- This cover closes the back of an underwater vehicle behind its spine cover, and lets the tether's socket through.
- Datum: the socket's axis, at the height of the top beam's upper face; x runs forward.
- Socket: a neck 12 mm across, standing upright.
- Fixing points: an M4 thread in the beam at x 62, height 0; a pilot hole for a 2.9 mm tapping screw in the tail shell at x −58, height −19 mm.
- The shell beneath is crowned. On the centre line its height is −31 mm at x −108, −21 at −68, −7 at −20, +1 at 17 and +6 at 64. Forward of x −14 its crown is open for at least 28 mm to either side, and the heights there are those of its surface carried across the opening.
- The spine cover begins at x 84.
- It comes off for service while the socket and its lead stay in place.
- Sea water, sun, and a tether rubbing over it. Number needed: 100 a year.

The deck is a thin saddle on a doubly curved shell, so it takes its underside from the shell's own surface with a 0.5 mm gap. Printing in PA12 powder gives that shape without a mould, and the nylon bears rubbing.

It is about 4 mm thick along the middle and up to 65 mm wide. If the outline ran on until the two surfaces met, the rim would end in a feather edge. I stop it short, where about 1 mm of height is left.

A 13 mm post stands on the beam under the M4 screw, so tightening doesn't bend the saddle. The screw's head sits in an 8.5 mm well, whose floor lies 5 mm above the beam. With the floor at 6 mm the well would be only 3.4 mm deep, and the cap screw's head, 4 mm high, would stand 0.6 mm out, where the tether rubs. At 5 mm the well is 4.4 mm deep, and the head lies 0.4 mm below the surface. A smaller screw holds the tail end. Around the socket a 32 mm boss thickens the deck, with a 13 mm hole that leaves 0.5 mm all round the neck. The deck therefore lifts off over the socket once the plug is out.

CAD program (CadQuery, mm):

```python
"""Rear deck, drawn in the vehicle's coordinates: the brief's datum lies at x 178, y 0, z 268."""

import math
import cadquery as cq

CLEARANCE = {2: 2.4, 2.5: 2.9, 3: 3.4, 4: 4.5, 5: 5.5, 6: 6.6}  # ISO 273
BODY_ROWS = [(-4, 12, 196, 206, 215, 2.2, 2.2), (4, 21, 184, 203, 220, 2.1, 2.0), (16, 33, 166, 196, 225, 2.1, 2.0), (40, 50, 140, 185, 230, 2.3, 2.0),
             (70, 67, 117, 177, 237, 2.4, 2.1), (110, 86, 95, 174, 247, 2.4, 2.2), (158, 103, 76, 174, 261, 2.4, 2.3), (195, 112, 66, 176, 269, 2.4, 2.4),
             (216, 117, 62, 178, 272, 2.5, 2.4), (242, 128, 59, 182, 274, 2.6, 2.5), (280, 133, 56, 189, 276, 2.6, 2.6), (325, 135, 55, 204, 274, 2.4, 2.6),
             (385, 138, 55, 214, 278, 2.4, 2.7), (460, 139, 55, 217, 281, 2.5, 2.7), (530, 136, 56, 210, 280, 2.6, 2.7), (580, 129, 57, 203, 277, 2.6, 2.7),
             (626, 120, 61, 200, 273, 2.6, 2.6)]
SPINE_ROWS = [(56, 14, 26, 220, 238), (110, 20, 36, 232, 252), (160, 24, 42, 246, 266), (205, 26, 48, 252, 275), (262, 28, 58, 256, 279), (285, 29, 68, 255, 283),
              (315, 30, 80, 254, 290), (420, 32, 88, 258, 290), (530, 34, 90, 257, 290), (600, 35, 74, 252, 288), (660, 34, 60, 244, 283), (712, 32, 50, 238, 278)]
DECK_EDGE = [(55, 20), (66, 21), (82, 24), (140, 30), (195, 32.5), (230, 31), (250, 31), (262, 32)]
CHINE_LEAN = 0.2  # the flanks lean in above and below the chine
WALL = 2.5  # of the shell
SEAM = 0.5
DECK_X = 262
DECK_SCREWS = (240,)
DECK_TAIL_SCREW = 120
DECK_GRIP = 5  # from the beam to the floor of the screw's well, so that the head, 4 high, lies below the surface
SOCKET_AT = (178, 0, 272)  # the tether socket comes through the rear deck here
SOCKET_NECK_D = 12
HULL_Z = 168
AFT_X = 213
PLATE = 12.7
BEAM_W = 31.75
BEAM_R = 100
TOP_Z = HULL_Z + BEAM_R


def block(x=(-50, 800), y=(-200, 200), z=(0, 330)):
    return cq.Workplane("XY", origin=(x[0], y[0], z[0])).box(x[1] - x[0], y[1] - y[0], z[1] - z[0], centered=False)


def peg(start, top, d):
    return cq.Workplane("XY", origin=start).circle(d / 2).extrude(top - start[2])


def running_total(lengths):
    totals = [0]
    for length in lengths:
        totals.append(totals[-1] + length)
    return totals


def faired(rows, step):
    """Rows at even steps, on curves that pass through the given ones and never overshoot them."""
    runs = [math.hypot(b[0] - a[0], max(abs(v - u) for u, v in zip(a[1:5], b[1:5]))) for a, b in zip(rows, rows[1:])]
    rates = [[(v - u) / h for u, v in zip(a, b)] for a, b, h in zip(rows, rows[1:], runs)]
    slopes = [rates[0], *([2 * p * q / (p + q) if p * q > 0 else 0 for p, q in zip(a, b)] for a, b in zip(rates, rates[1:])), rates[-1]]
    along, out = running_total(runs), []
    count = round(along[-1] / step)
    for i in range(count + 1):
        s = along[-1] * i / count
        k = min(sum(v <= s for v in along), len(runs)) - 1
        t, h = (s - along[k]) / runs[k], runs[k]
        out.append([(1 + 2 * t) * (1 - t) ** 2 * a + t * (1 - t) ** 2 * h * p + t * t * (3 - 2 * t) * b + t * t * (t - 1) * h * q
                    for a, b, p, q in zip(rows[k], rows[k + 1], slopes[k], slopes[k + 1])])
    return out


def skin_section(x, half, bottom, chine, top, full_above, full_below):
    """Two superelliptic arcs that meet in a crease at the chine."""
    edges = []
    for high, full in ((top - chine, full_above), (bottom - chine, full_below)):
        lean = CHINE_LEAN * abs(high)
        turns = [k * math.pi / 400 for k in range(401)]
        rises = [math.sin(t) ** (2 / full) if 0 < k < 400 else 0 for k, t in enumerate(turns)]
        fine = [cq.Vector(x, (half - lean * r) * math.copysign(abs(math.cos(t)) ** (2 / full), math.cos(t)), chine + high * r) for t, r in zip(turns, rises)]
        run = running_total((b - a).Length for a, b in zip(fine, fine[1:]))
        points = [fine[0]]
        for k in range(1, 12):
            s = run[-1] * k / 12
            i = sum(v <= s for v in run) - 1
            points.append(fine[i] + (fine[i + 1] - fine[i]) * ((s - run[i]) / (run[i + 1] - run[i])))
        points.append(fine[-1])
        ways = [cq.Vector(0, -lean, way * high).normalized() * (run[-1] / 12) for way in (1, -1)]
        edges.append(cq.Edge.makeSpline(points, tangents=ways, parameters=list(range(13)), scale=False))
    return cq.Wire.assembleEdges(edges)


def body_skin(inset=0):
    rows, sections = faired(BODY_ROWS, 22), []
    for k, (x, half, bottom, chine, top, above, below) in enumerate(rows):
        a, b = rows[max(k - 1, 0)], rows[min(k + 1, len(rows) - 1)]
        deep = [inset * math.hypot(1, (b[i] - a[i]) / (b[0] - a[0])) for i in range(5)]
        sections.append(skin_section(x, half - deep[1], bottom + deep[2], chine, top - deep[4], above, below))
    return cq.Workplane(obj=cq.Solid.makeLoft(sections))


def spine_skin():
    """The ridge along the back: a flat top, a bevel, and flanks that flare into the shell."""
    sections = []
    for x, flat, foot, low, top in faired(SPINE_ROWS, 22):
        side = [(foot, low), (flat + 7, top - 6), (flat, top)]
        points = [*side, *[(-y, z) for y, z in side[::-1]]]
        sections.append(cq.Wire.makePolygon([cq.Vector(x, y, z) for y, z in points], close=True))
    return cq.Workplane(obj=cq.Solid.makeLoft(sections))


def spine_top(x):
    a, b = next(pair for pair in zip(SPINE_ROWS, SPINE_ROWS[1:]) if pair[1][0] >= x)
    return round(a[4] + (b[4] - a[4]) * (x - a[0]) / (b[0] - a[0]))


def screw_post(body, x, seat, foot, d, well, hole):
    """Adds a post under a cover, and the well for its screw's head."""
    return (
        body.union(peg((x, 0, foot), spine_top(x) - 1, d))
        .cut(peg((x, 0, seat), 320, well))
        .cut(peg((x, 0, foot - 1), 319, hole))
    )


def from_above(edge):
    """One side of a plan (x, y), with its mirror image, drawn up through the vehicle."""
    return cq.Workplane("XY").polyline([*[(x, -y) for x, y in edge], *edge[::-1]]).close().extrude(320)


x, y, z = SOCKET_AT
deck = (
    spine_skin()
    .intersect(from_above(DECK_EDGE).intersect(block((0, DECK_X - SEAM))))
    .cut(body_skin(-SEAM))
    .cut(block((AFT_X - PLATE - 8, 300), (-BEAM_W / 2 - 1, BEAM_W / 2 + 1), (200, TOP_Z + 1)))
    .union(peg((x, y, z - WALL - 3), z, 32))
    .cut(peg((x, y, 250), 300, SOCKET_NECK_D + 1))
)
for at in DECK_SCREWS:
    deck = screw_post(deck, at, TOP_Z + DECK_GRIP, TOP_Z, 13, 8.5, CLEARANCE[4])
seat = spine_top(DECK_TAIL_SCREW) - 6
deck = screw_post(deck, DECK_TAIL_SCREW, seat + 2.5, seat, 9, 6.2, 3.2)

result = deck
```
